- A C-mount camera watches a weld through the laser's own optics. This part carries the camera and its filters, and sets focus and picture angle.
- Datum: the mouth of the fixed tube it slides in. The tube's bore is Ø32 and 19 mm deep.
- The camera's mounting face belongs 35.5 mm above the mouth, adjustable by 3 mm each way. Its thread is 1-32 UN, 8 mm deep.
- Two M4 set screws in the tube press on the part 8 mm below the mouth, 90° apart.
- Two glass filters, Ø25 × 2 mm each, go in at the lower end. A threaded ring, M27×1 and 4 mm long, clamps them from below.
- The camera weighs 130 g and rides on a fast robot.
- Needed: 300 a year, with no bright surfaces inside.

Focus and rotation both come from one plain sliding fit: Ø31.96 in the 32 mm bore. The sleeve enters 15 mm, leaving 4 mm below it, and its Ø39 collar starts 3 mm above the tube, so it can move 3 mm either way.

The collar runs up to the camera's face at 35.5 mm. Above that stands a short 1-32 thread behind a 2 mm relief, 5 mm in all, which fits the camera's 8 mm depth and lets the camera seat on the face.

The filters lie in a recess 8 mm deep from the lower end: 4 mm for the glass and 4 mm for the ring, which therefore ends flush. The M27×1 thread runs 5.5 mm in. Behind the filters the bore is 20 mm.

It is turned from 6061 in two chuckings, and the filter seat is then milled and tapped. A black finish cuts reflections.

The part in build123d (millimetres):

```python
"""Camera sleeve. z points up to the camera; the mouth of the fixed tube lies at z = 78 (LENS_TUBE), not at 0."""

import math
from build123d import *

STAND = (470, 460, 20)
SHOULDER_Y, SHOULDER_Z, ARM, FOREARM, HAND = -100, 430, 650, 700, 88
POSE = {"J1": 0, "J2": -57, "J3": 128, "J4": 0, "J5": 19, "J6": 4}  # from the arm standing straight up
FLANGE_ON_HEAD = (17, 164, 294)  # from the nozzle's tip
HERE = Location()
FRONT = Location(Plane.XZ)
BASE = Pos(0, 0, STAND[2])
TURRET = BASE * Rot(0, 0, POSE["J1"])
LOWER = TURRET * Pos(0, SHOULDER_Y, SHOULDER_Z) * Rot(POSE["J2"], 0, 0)
ELBOW = LOWER * Pos(0, 0, ARM) * Rot(POSE["J3"], 0, 0)
FORE = ELBOW * Rot(0, 0, POSE["J4"])
WRIST = FORE * Pos(0, 0, FOREARM) * Rot(POSE["J5"], 0, 0)
FLANGE = WRIST * Pos(0, 0, HAND) * Rot(0, 0, POSE["J6"])
HEAD = FLANGE * Rot(-90, 0, 0) * Pos(*(-v for v in FLANGE_ON_HEAD))
FIT = 0.02
BODY_TOP = 345
LENS_T = 5
RING_T = 6
FILTER_D = 25
FILTER_T = 2
FILTER_THREAD = 27
FILTER_RING = 4
LENS_TUBE = 78
SLEEVE_D = 32
FOCAL = {"Focus": 250, "Collimating": 75, "Camera": 140}
CAMERA_Z = BODY_TOP - RING_T - LENS_T / 2 + FOCAL["Camera"] - 0.5 - 17.5  # through the filters, visible light focuses 0.5 short; a C-mount's sensor lies 17.5 behind its flange
PITCH = {3: 0.5, 4: 0.7, 5: 0.8, 6: 1, 8: 1.25, 10: 1.5, 12: 1.75, 16: 2}
AT_LENS_TUBE = HEAD * Pos(0, 0, BODY_TOP)
AT_FILTERS = AT_LENS_TUBE * Pos(0, 0, LENS_TUBE - 15)


def polygon(points, r=0.0):
    with BuildSketch() as sketch:
        with BuildLine():
            Polyline(*points, close=True)
        make_face()
        if r:
            fillet(sketch.vertices(), r)
    return sketch.face()


def half_section(profile):
    """A closed outline of (radius, z); a third number rounds that corner, or chamfers it if it is negative."""
    with BuildSketch() as sketch:
        add(polygon([p[:2] for p in profile]))
        for r, z, size in (p for p in profile if len(p) == 3):
            corner = sketch.vertices().sort_by_distance((r, z, 0))[0]
            fillet(corner, size) if size > 0 else chamfer(corner, -size)
    return sketch.face()


def spun(profile, at=HERE):
    with BuildPart() as part:
        revolve(half_section(profile).moved(FRONT), Axis.Z)
    return part.part.moved(at)


def cut(*bodies):
    add(list(bodies), mode=Mode.SUBTRACT)


def turned(profile):
    revolve(half_section(profile).moved(FRONT), Axis.Z)


def bore(d, floor, mouth, at=HERE, inner=0.0, fine=False):
    """A round recess or faced seat, open toward mouth; what lies inside the diameter inner is left. fine: bored to H7."""
    cut(spun([(inner / 2, floor), (d / 2, floor), (d / 2, mouth), (inner / 2, mouth)], at))


def holes(d, mouth, end, points=((0, 0),), at=HERE, kind="drill", pitch=None):
    """Holes from mouth to end: drilled, flat-bottomed, reamed or tapped. A blind thread's core hole goes two pitches deeper, a blind pin hole's 1."""
    with Locations(*[at * Pos(x, y, (mouth + end) / 2) for x, y in points]):
        Cylinder(d / 2, abs(end - mouth), mode=Mode.SUBTRACT)
    if kind == "tap":
        pitch = pitch or PITCH[d]
        with Locations(*[at * Pos(x, y, end + math.copysign(pitch, end - mouth)) for x, y in points]):
            Cylinder((d - pitch) / 2, 2 * pitch, mode=Mode.SUBTRACT)
    if kind == "ream blind":
        with Locations(*[at * Pos(x, y, end) for x, y in points]):
            Cylinder(round(d - 0.2, 1) / 2, 2, mode=Mode.SUBTRACT)


top, r = CAMERA_Z - BODY_TOP, SLEEVE_D / 2 - FIT
with BuildPart() as sleeve:  # C-mount 1-32 UN; it slides 3 each way to focus, turns to set the view upright, and two set screws lock it
    turned([(10, LENS_TUBE - 15), (r, LENS_TUBE - 15, -0.5), (r, LENS_TUBE + 3), (19.5, LENS_TUBE + 3, -0.5), (19.5, top, -1), (12, top), (12, top + 2), (12.7, top + 2), (12.7, top + 5, -0.6), (10, top + 5)])
    bore(FILTER_D + 0.2, FILTER_RING + 2 * FILTER_T, 0, AT_LENS_TUBE.inverse() * AT_FILTERS)
    holes(FILTER_THREAD, 0, FILTER_RING + 1.5, at=AT_LENS_TUBE.inverse() * AT_FILTERS, kind="tap", pitch=1)

result = sleeve.part
```
